In a barn robot's drum drive, a free roller on the pinion's hub runs along a steel track and so holds the pinion at the right depth in its gear ring. This part is the roller's body. It turns on a sealed ball bearing, 35 x 62 x 14 mm, whose inner ring is fixed to the hub. Measured from the bearing's lower face, the pinion's teeth, 88 mm across, begin 19 mm up. A urethane tread, 18 mm wide and moulded to 110 mm across, is bonded round the body; it should be no thicker than 8 mm, since its give changes the mesh. A spring presses the roller on the track with up to 460 N at about 90 rpm. The surroundings are greasy and damp, and the need is 200 a year.

The track's pressure goes through a soft tread, so the body should fill as much of the 110 mm as it can. A rim of 98 mm leaves 6 mm of urethane, enough to mould well and inside the 8 mm limit. C45 steel, once primed, bonds well to urethane, and zinc plating protects the bare faces.

I turn it from thick tube, which saves boring out the middle. Bearing seat and rim are cut in one chucking, because any run-out between them would move the pinion in its mesh.

The outer ring turns with the load standing still on it, so it is pressed, into a 61.97 mm seat. A 56 mm lip, 3 mm thick, stops it at the upper end. The body is 20 mm wide, 1 mm more than the tread on each side. It ends 17 mm above the bearing's lower face, 2 mm short of the teeth.

The part in CadQuery (millimetres):

```python
"""Mesh roller core. Its lower end is z = 0, and the bearing's lower face lies at z = 3."""

import cadquery as cq

ROLLER_W = 20
MESH_CORE_D = 98
SEAT_D, SEAT_DEPTH = 61.97, 17
BORE_D = 56
CHAMFER = 0.5

core = (
    cq.Workplane("XY")
    .circle(MESH_CORE_D / 2)
    .circle(BORE_D / 2)
    .extrude(ROLLER_W)
    .cut(cq.Workplane("XY").circle(SEAT_D / 2).extrude(SEAT_DEPTH))
    .faces("<Z or >Z")
    .edges()
    .chamfer(CHAMFER)
)

result = core
```
